- Ends the swing of a robot's base joint if the controller's limit fails. It hangs from the turning shoulder and meets a lug on the base.
- Datum: the underside of the shoulder's aluminium boss, depths downward. The pin's axis is 135 mm from the joint's axis.
- The boss has a 16 mm hole, 34 mm long.
- A urethane sleeve, 16 × 28 × 20 mm, surrounds the pin below the boss and must not drop off.
- The lug spans 4 to 28 mm. The base's top lies at 28 mm and must be cleared.
- Load: the drive's peak of 245 N m, so 245 / 0.135 = 1.8 kN sideways, from either side.
- Dry, indoors. 400 a year.

The pin is a cantilever. Sleeve and lug meet between 4 and 20 mm, so the force acts about 12 mm below the boss. In a 16 mm pin that gives 1,800 × 12 / 402 = 54 MPa, low for quenched and tempered 42CrMo4. The reserve is deliberate, since a run into the stop at speed hits harder than the drive pushes. That case still needs a test.

The shank is 0.04 mm over the hole's size and pressed 32 mm deep, twice its diameter, which spreads the load in the softer aluminium.

A 20 mm head, 2 mm thick, holds the sleeve up. The sleeve slides on from the plain end before pressing. The head ends at 22 mm, 6 mm clear of the base. Everything is turned from one bar and blackened.

The part in CadQuery (millimetres):

```python
"""Stop pin."""

import cadquery as cq

LEAD = 0.5  # lead-in chamfer
d, head, head_high, seated, tight = 16, 20, 2, 32, 0.04
sleeve = 20

pin = (
    cq.Workplane("XY", origin=(0, 0, -seated))
    .circle((d + tight) / 2)
    .extrude(seated + sleeve)
    .faces("<Z")
    .chamfer(LEAD)
)
pin_head = (
    cq.Workplane("XY", origin=(0, 0, sleeve))
    .circle(head / 2)
    .extrude(head_high)
    .faces("<Z or >Z")
    .chamfer(LEAD)
)

result = pin.union(pin_head)
```
